A small stepper turns a robot's tool through this part. Motor and tool spindle have their own bearings and never line up perfectly. The motor's encoder can't see any play beyond its shaft.

- Motor shaft: 5 mm diameter, with two flats 4 mm apart (h8: 3.982 to 4.000), along the full height of the pocket.
- Spindle pocket: 10 mm wide (±0.015), 9 mm long, 6 mm deep, corners of 2 mm radius.
- The axes may lie a few tenths of a millimetre apart in any direction. The side load on the motor must stay under 20 N.
- Torque: 0.07 N m, reversing.
- Tool angle error: 0.5 degrees at most.
- Assembled by hand from above, without grease. 100 a year.

Two offset shafts and no play call for an Oldham coupling: the block slides one way in the pocket and the other way on the flats. Any running clearance would show up as tool error, so I give both fits interference and let the plastic be the spring.

The block is 10.03 mm wide for the 10 mm pocket, and its slot is 3.93 mm for the 4 mm flats, each held to ±0.015 mm. At the worst sizes the pocket fit comes down to zero and the slot still grips by 0.037 mm. Spreading the slot also draws the block's other sides in a little, so I estimate up to 0.4 degrees at the limits, to be tested.

For sliding, the block is 8 mm long in the 9 mm pocket, and the slot is 6.5 mm long for the 5 mm shaft. Acetal slides dry, here with about 15 N by estimate. I mill it, since these widths are too fine to trust to moulding, and 0.3 mm lead-ins on both faces help it in.

CAD program (build123d, mm):

```python
"""Coupling block."""

from build123d import *

STEPPER_SHAFT = 5
STEPPER_FLATS = 4
COUPLING, COUPLING_R, COUPLING_H, COUPLING_FLOAT = (8, 10), 2, 6, 0.5
COUPLING_PRESS = 0.03
SLOT_PRESS = 0.07
COUPLING_LEAD = 0.3
COUPLING_W, COUPLING_SLOT_W = COUPLING[1] + COUPLING_PRESS, STEPPER_FLATS - SLOT_PRESS


def coupling_outline(travel=0.0):
    """The coupling block, or with travel its pocket in the spindle."""
    with BuildSketch() as outline:
        RectangleRounded(COUPLING[0] + 2 * travel, COUPLING[1] if travel else COUPLING_W, COUPLING_R)
    return outline.sketch


def coupling_slot():
    with BuildSketch() as slot:
        RectangleRounded(COUPLING_SLOT_W, STEPPER_SHAFT + 3 * COUPLING_FLOAT, 1.2)
    return slot.sketch


with BuildPart() as block:
    extrude(coupling_outline(), COUPLING_H)
    extrude(coupling_slot(), COUPLING_H, mode=Mode.SUBTRACT)
    chamfer(block.faces().filter_by(Axis.Z).edges(), COUPLING_LEAD)

result = block.part
```
